Design the housing tube of a fanless 7.5 kW servo motor, 3,000 a year, which sheds about 220 W of copper loss plus iron loss into air at 40 °C within a 180 mm square. Measured from its front face and the axis, it grips a steel stator 165.25 mm across (165.21 to 165.33) and 165 long, starting at 47 mm, against 119 N m up to 110 °C; brackets with 8 mm spigots, 164 mm in front and 165 behind, close it 264 mm apart with O-rings and, at each end, a 5 mm dowel at (-46, -79) and four M10 screws at (-46, 79), (-79, -46), (46, -79), (79, 46), with x to the right as seen from behind and y up. M12 mounting bolts on a 200 mm circle at 45° need tool room beside it, and its top carries two M8 lifting eyes, an M6 earth screw at 200 mm, and a connector box at 230 mm with four M4 on a 44.45 mm square, two 3 mm pins at 194 mm, 9 aside, and four 5.5 mm leads.

Heat and tool room both favour one constant section, so I extrude it in 6063-T6, saw it 2 mm long, and bore it and face its rear end in one chucking. The front end is then faced to 264 mm on a mandrel in the bore, so that both brackets seat square. The section is a cross, 178 mm over arms 110 mm wide. Between the arms the barrel's radius is 86.5 mm, which leaves 13.5 mm to each M12 axis. Fifteen fins of 2.2 mm run along each side, and the gaps behind the outer three are filled where the M10 threads need metal.

The bore is 165 mm, 0.25 under the stator. Aluminium outgrows steel by 165 × 11.5e-6 × 90 = 0.17 mm at 110 °C, so 0.08 mm of grip is left. The bore must be held to H6, 165.025 mm at most: at H7's 165.04 mm the smallest stator, 165.21 mm, would come loose at 110 °C. At H6 it keeps 165.21 - 165.025 - 0.171 = 0.014 mm. On the 4 mm barrel wall that presses with 0.014 / 165 × 69,000 × 4 / 82.5 = 0.28 MPa, and at a friction of 0.15 it holds 0.15 × 0.28 × π × 165 × 165 × 82.5 / 1000, about 300 N m, against 119. The front 47 mm stay at 164 mm, and that half-millimetre step stops the stator. Both mouths have lead-ins for the O-rings. On top, a 48 mm window passes the leads, inside the connector box's seal. The eyes' M8 threads are blind, so no water enters there.

CAD program (CadQuery, mm):

```python
"""Frame. z runs rearward from its front face, y points up. EYES and the names in _X count from the motor's mounting face, FLANGE_T ahead of that."""

import math
import cadquery as cq

PITCH = {2: 0.4, 2.5: 0.45, 3: 0.5, 4: 0.7, 5: 0.8, 6: 1, 8: 1.25, 10: 1.5, 16: 2}
TAP_DRILL = {2: 1.6, 2.5: 2.05, 3: 2.5, 4: 3.3, 5: 4.2, 6: 5, 8: 6.8, 10: 8.5, 16: 14}
DRILL_POINT = 140
FLANGE_T = 18
FRAME_L, FRAME_W, ARM_W, BARREL_R = 264, 178, 110, 86.5
FIN_T, FIN_LEVELS = 2.2, (6.7, 13.5, 21.2, 28.9, 36.7, 45, 53.5)
FLUTE_R, FLUTE_PITCH, WALL_FLUTES, BARREL_FLUTES, BARREL_FLUTE_ANGLE = 0.6, 2.7, 7, 3, 2.8
LAND_GROOVE_AT, LAND_GROOVE_R = 33, 1
BOSS_A, BOSS_B = 46, 79
BODY_SCREWS = [(-BOSS_A, BOSS_B), (-BOSS_B, -BOSS_A), (BOSS_A, -BOSS_B), (BOSS_B, BOSS_A)]
BODY_THREAD = 26
DOWEL_AT = (-BOSS_A, -BOSS_B)
DOWEL_D = 5
DOWEL_DEEP = 7
FRONT_BORE, WINDOW_D = 164, 48
EARTH_X = 218
EYES = [(112, 46, 22), (161, -46, 95)]  # behind the motor's mounting face, sideways, turn of the eye's ring (not used here)
EYE_THREAD = 15.3
TOP = FRAME_W / 2
STACK_X = 65
STATOR_D = 165
POWER_X = 248
PEGS = [(-36, -9), (-36, 9)]
PEG_D = 3
PEG_DEEP = 4
POWER = dict(holes=44.45, screw=4)


def polar(radius, angle):
    return radius * math.cos(math.radians(angle)), radius * math.sin(math.radians(angle))


def square_of(side):
    return [(a * side / 2, b * side / 2) for a, b in ((1, 1), (-1, 1), (-1, -1), (1, -1))]


def turned(points):
    """A half section of (radius, z) corners, revolved about z."""
    return cq.Workplane("XZ").polyline(points).close().revolve(360, (0, 0), (0, 1))


def on_face(spots, z, way=1):
    """Places on a face square to the axis; way -1 is a face that looks forward."""
    return [cq.Location((x, y, z), (0 if way > 0 else 180, 0, 0)) for x, y in spots]


def drill_tip(d):
    return d / 2 / math.tan(math.radians(DRILL_POINT / 2))


def tap_drill_depth(size, depth):
    return depth + 1.6 * PITCH[size]


def stepped_hole(d, depth, drill, drill_depth):
    return turned([(0, 0), (d / 2, 0), (d / 2, -depth), (drill / 2, -depth),
                   (drill / 2, -drill_depth), (0, -drill_depth - drill_tip(drill))]).val()


def tapped_hole(size, depth):
    return stepped_hole(size, depth, TAP_DRILL[size], tap_drill_depth(size, depth))


def reamed_hole(d, depth):
    return stepped_hole(d, depth, d - 0.2, depth + 0.6)


def frame_profile():
    """The outside of the extruded profile."""
    plane = cq.Workplane("XY")
    fins = [(0, 0)] + [(0, side * level) for level in FIN_LEVELS for side in (1, -1)]
    flutes = [(side * ARM_W / 2, TOP - (k + 1) * FLUTE_PITCH) for k in range(WALL_FLUTES) for side in (1, -1)]
    flutes += [polar(BARREL_R, corner + (k - 1) * BARREL_FLUTE_ANGLE) for k in range(BARREL_FLUTES) for corner in (45, 135)]
    return (
        plane.rect(ARM_W, FRAME_W).extrude(FRAME_L).edges("|Z").fillet(FIN_T / 2)
        .union(plane.circle(BARREL_R).extrude(FRAME_L))
        # screw bosses behind the three outer fins
        .union(plane.rarray(1, FIN_LEVELS[-1] + FIN_LEVELS[-3], 1, 2)
               .rect(2 * BARREL_R, FIN_LEVELS[-1] - FIN_LEVELS[-3]).extrude(FRAME_L))
        .union(plane.pushPoints(fins).slot2D(FRAME_W, FIN_T).extrude(FRAME_L))
        .cut(plane.pushPoints(flutes).circle(FLUTE_R).extrude(FRAME_L))
        .cut(plane.pushPoints([(LAND_GROOVE_AT, TOP), (-LAND_GROOVE_AT, TOP)]).circle(LAND_GROOVE_R).extrude(FRAME_L))
    )


FRAME_BORE = [(STATOR_D / 2 + 0.7, FRAME_L), (STATOR_D / 2, FRAME_L - 1.5), (STATOR_D / 2, STACK_X - FLANGE_T), (FRONT_BORE / 2, STACK_X - FLANGE_T),
              (FRONT_BORE / 2, 1.5), (FRONT_BORE / 2 + 0.7, 0)]
PEDESTAL_SCREWS = [(POWER_X + a, b) for a, b in square_of(POWER["holes"])]
PEDESTAL_PEGS = [(POWER_X + a, b) for a, b in PEGS]
ROOF_DEEP = 12  # passes the frame's top wall


def on_frame_top(spots):
    return [cq.Location((y, TOP, x - FLANGE_T), (-90, 0, 0)) for x, y, *_ in spots]


def roof_holes(spots, d):
    return (
        cq.Workplane("XZ", origin=(0, TOP, 0))
        .pushPoints([(y, x - FLANGE_T) for x, y in spots])
        .circle(d / 2)
        .extrude(ROOF_DEEP)
    )


frame = frame_profile().cut(turned([(0, FRAME_L), *FRAME_BORE, (0, 0)]))

for hole, places in (
    (tapped_hole(10, BODY_THREAD), on_face(BODY_SCREWS, 0, -1) + on_face(BODY_SCREWS, FRAME_L)),
    (reamed_hole(DOWEL_D, DOWEL_DEEP), on_face([DOWEL_AT], 0, -1) + on_face([DOWEL_AT], FRAME_L)),
    (tapped_hole(8, EYE_THREAD), on_frame_top(EYES)),
    (reamed_hole(PEG_D, PEG_DEEP), on_frame_top(PEDESTAL_PEGS)),
):
    for place in places:
        frame = frame.cut(cq.Workplane(obj=hole.moved(place)))

result = (
    frame
    .cut(roof_holes(PEDESTAL_SCREWS, POWER["screw"]))
    .cut(roof_holes([(EARTH_X, 0)], 6))
    .cut(roof_holes([(POWER_X, 0)], WINDOW_D))
)
```
